A quadcopter that flies along walls needs something soft round the two ducts on each side, 6,000 pieces a year. The duct axes are 102.6 mm apart; each duct is 80.6 mm across at its foot and 81.1 mm at 26 mm up, under a lip 88.5 mm across whose underside is 28.4 mm above the arm. The ducts are pushed down through the piece from above, and 1.5 mm motor leads must pass between it and the arms. Inboard, a standoff's surface lies 47.5 mm from the front duct's axis; outward, the piece may reach 58 mm from the axes. The outer corners of the craft hit first.

Foam can both cushion and hold itself on. The bores are 79.2 mm, about 2% under the ducts, so the piece is stretched on and needs no glue or screws.

It is routed from 25 mm sheet, too thick for a steel-rule die to cut with straight walls. That height fits under the lip with 1.5 mm left over the arms for the leads. The bores' upper mouths are chamfered 1.5 mm, which makes them wider than the duct's foot, so the duct finds its way in.

Each ring is 91 mm across and so stands 1.2 mm proud of the lip. Over 150° round the outer corner it grows to 95 mm, where the hits come; the same thickness inboard would touch the standoff. A 17 mm wide waist joins the two rings into one piece, symmetric front to back, so that half a turn makes it fit the other side.

The model, in OpenSCAD:

```openscad
// Bumper. The right side's; turned half round, it is the left side's too.

$fn = 192;
eps = 0.01;

DIAGONAL = 163;
DIAGONAL_ANGLE = 39;
MOTOR_Y = DIAGONAL / 2 * sin(DIAGONAL_ANGLE);
BUMPER_D = 91;
BUMPER_H = 25;
BUMPER_BORE = 79.2;  // 2% under the duct that it is stretched over, with a mouth wider than the duct
BUMPER_LEAD_IN = 1.5;
CUSHION_D = 95;
CUSHION_FROM = -30;
CUSHION_TO = 120;
CUSHION_BLEND = 15;
WAIST_W = 17;
WAIST_INBOARD = 2.5;
WAIST_R = 6.5;

module both_ends() {
    children();
    mirror([0, 1, 0]) children();
}

// A ring's outline, thicker along the cushion, with tangent ramps between the two
module ring() {
    steps = 100;
    offset(r = CUSHION_BLEND) offset(delta = -CUSHION_BLEND)
        hull() {
            circle(d = BUMPER_D);
            polygon([
                for (i = [0 : steps])
                    let (a = CUSHION_FROM + (CUSHION_TO - CUSHION_FROM) * i / steps)
                        CUSHION_D / 2 * [cos(a), sin(a)]
            ]);
        }
}

module figure() {
    offset(r = -WAIST_R) offset(delta = WAIST_R) {
        both_ends() translate([0, MOTOR_Y]) ring();
        translate([-WAIST_INBOARD, 0])
            square([WAIST_W, 2 * MOTOR_Y - BUMPER_BORE], center = true);
    }
}

module bore() {
    translate([0, 0, -eps])
        cylinder(d = BUMPER_BORE, h = BUMPER_H + 2 * eps);
    translate([0, 0, BUMPER_H - BUMPER_LEAD_IN])
        cylinder(r1 = BUMPER_BORE / 2,
                 r2 = BUMPER_BORE / 2 + BUMPER_LEAD_IN + eps,
                 h = BUMPER_LEAD_IN + eps);
}

module bumper() {
    difference() {
        linear_extrude(BUMPER_H) figure();
        both_ends() translate([0, MOTOR_Y, 0]) bore();
    }
}

bumper();
```
